Two sprung buttons lock the removable nozzle of a pool vacuum into its body, so 100,000 are needed a year. Along the button's axis from the floor of its pocket, the pocket is 14.6 mm across up to 5.1 mm, where a retaining ring 3.5 mm thick with a 12.4 mm bore closes it; the body's wall lies from 9.9 to 12.3 mm, with a 12.5 mm hole, and a 20 degree ramp that starts 11.8 mm out leads to that hole. The button must click in by itself, carry 75 N sideways at the hole's edge, and clear the wall when a thumb presses it, against a spring 8 mm across, 15 mm long when free, with 1.35 N/mm, in chlorinated water.

It slides on every use and sits in water, so I mould it in acetal, which needs no grease.

A 12 mm barrel passes the ring and the hole. A flange 14 mm across and 1.2 mm thick keeps it captive, and leaves 5.1 - 1.2 = 3.9 mm of travel. At rest the face stands 12.6 mm out, 0.3 mm proud of the body for the thumb. Fully pressed it is at 8.7 mm, 1.2 mm inside the wall.

The crown falls 1.1 mm at 20 degrees, to match the ramp. Its edge is then at 11.5 mm, under the ramp's start at 11.8 mm, so the button rides in without being pinched. Below the crown the side is straight but for draft, and about 1.4 mm of it bears on the hole's edge.

The barrel is bored 8.8 mm for the spring, under a 2.8 mm roof. Its 1.6 mm wall leaves 50 mm², so 75 N makes 1.5 MPa in shear.

The model, in build123d:

```python
"""Release button. Its origin is on the back of its flange; the crown rides up the body's ramp, and the straight side latches."""

import math
from build123d import *

DRAFT = 0.6
RAMP_ANGLE = 20
BUTTON_D = 12
BUTTON_FACE = 42.8
BUTTON_TRAVEL = 3.9
POCKET_D = 15
POCKET_FLOOR = 30.2
FLANGE_T = 1.2
BUTTON_WALL, BUTTON_ROOF, BUTTON_CROWN = 1.6, 2.8, 1.1


def draft(height):
    return abs(height) * math.tan(math.radians(DRAFT))


def profile(*corners, plane=Plane.XZ):
    """A closed sketch through (a, b) corners; a third number rounds that corner."""
    with BuildSketch(plane) as sketch:
        Polygon(*[c[:2] for c in corners], align=None)
        for a, b, r in (c for c in corners if len(c) == 3):
            fillet(sketch.vertices().sort_by_distance((a, b, 0))[0], r)
    return sketch.sketch


KEEPER_Y = POCKET_FLOOR + BUTTON_TRAVEL + FLANGE_T

r, top = BUTTON_D / 2, BUTTON_FACE - KEEPER_Y + FLANGE_T
flange, inner, flat = POCKET_D / 2 - 0.5, r - BUTTON_WALL, r - BUTTON_CROWN / math.tan(math.radians(RAMP_ANGLE))
with BuildPart() as button:
    revolve(profile((inner + 0.1, 0), (flange, 0), (flange, FLANGE_T), (r, FLANGE_T), (r - draft(top), top - BUTTON_CROWN, 0.3), (flat, top, 8), (0, top),
                    (0, top - BUTTON_ROOF), (inner, top - BUTTON_ROOF, 0.4)), Axis.Z)

result = button.part
```
